Every load bank carries a plate with its ratings and serial number. This is the blank; the text is marked on it later, machine by machine.

- **Place:** the outside of a painted steel door, 1.4 m above the ground, beside a ladder that people climb with bare hands.
- **Room:** a flat field 290 mm wide and 400 mm high.
- **Holes in the door:** four of 3.1 mm, at the corners of a rectangle 184 x 134 mm.
- **Life:** the text must stay readable for as long as the machine is hired out, in rain and sun.
- **Quantity:** 40 a year.

Paint or a printed label would weather and chip, so the blank is bare 304 stainless, which can be marked in the metal itself. It is laser cut from 1 mm sheet and passivated.

At 200 x 150 mm it fits the field on the door and puts the four 3.1 mm holes 8 mm in from each edge. The middle stays free for the text.

A climber's hand can brush past it. The corners are therefore rounded to 3 mm, and the front's outer edge is broken by 0.3 mm by hand.

The part in CadQuery (millimetres):

```python
"""Data plate."""

import cadquery as cq

EDGE_BREAK = 0.3  # of the cut edges that a hand meets
DATA_W = 200
DATA_H = 150
DATA_T = 1
DATA_RIVETS = [(x, y) for x in (-92, 92) for y in (-67, 67)]
RIVET_HOLE = 3.1

result = (
    cq.Workplane("XY")
    .rect(DATA_W, DATA_H)
    .extrude(DATA_T)
    .edges("|Z")
    .fillet(3)
    .faces(">Z")
    .edges()
    .chamfer(EDGE_BREAK)
    .faces(">Z")
    .workplane(origin=(0, 0, DATA_T))
    .pushPoints(DATA_RIVETS)
    .hole(RIVET_HOLE)
)
```
